- Stiffens the foot of a camera mast against sideways pulls; one sits in front of the mast and one behind.
- Datum: the top face of the foot beam, 40 mm wide and 208 long, and the mast's middle line.
- The mast is aluminium tube, 30 mm square with a 2 mm wall, and rises from the middle of the beam. The brace lies flat against its face.
- A cable enters the mast's rear face 45 mm above the datum, through a grommet 16 mm across. It must stay free.
- Load: 100 N sideways, 930 mm above the datum.
- Outdoors. 40 a year, all alike.

Unbraced, the mast's foot would see 93 N m on a section modulus of 1,960 mm³: 47 MPa, right at a weld, where the aluminium is soft. The brace carries that moment out to a wider stance on the beam. Above it, at 187 mm, the tube sees only 38 MPa.

The shape is an A, cut flat by laser from 3 mm 5052-H32, with no bends. Its two feet are 148 mm apart between their middles, so each leg of the two braces takes about 93 / 0.148 / 2 = 314 N. A leg 18.8 mm wide carries that at about 6 MPa.

A band 55 mm high crosses the mast and gives length for the welds. Below it the plate is open, so the same piece fits front and rear and the cable's grommet stays free.

CAD program (FreeCAD, mm):

```python
"""Mast brace."""

import FreeCAD as App
import Part
from FreeCAD import Vector

MAST = 30
BRACE_HALF, BRACE_H, BRACE_T = 84, 187, 3

half = [(MAST / 2, BRACE_H), (BRACE_HALF, 0), (BRACE_HALF - 20, 0), (MAST / 2, BRACE_H - 55)]
corners = half + [(-x, y) for x, y in half[::-1]]
outline = Part.makePolygon([Vector(x, y, 0) for x, y in corners + corners[:1]])
brace = Part.Face(outline).extrude(Vector(0, 0, BRACE_T))

# the two upright edges at the top of the opening
inner = [
    e
    for e in brace.Edges
    if abs(e.CenterOfMass.y - (BRACE_H - 55)) < 0.01 and abs(e.CenterOfMass.z - BRACE_T / 2) < 0.01
]
brace = brace.makeFillet(3, inner)

result = brace
Part.show(result)
```
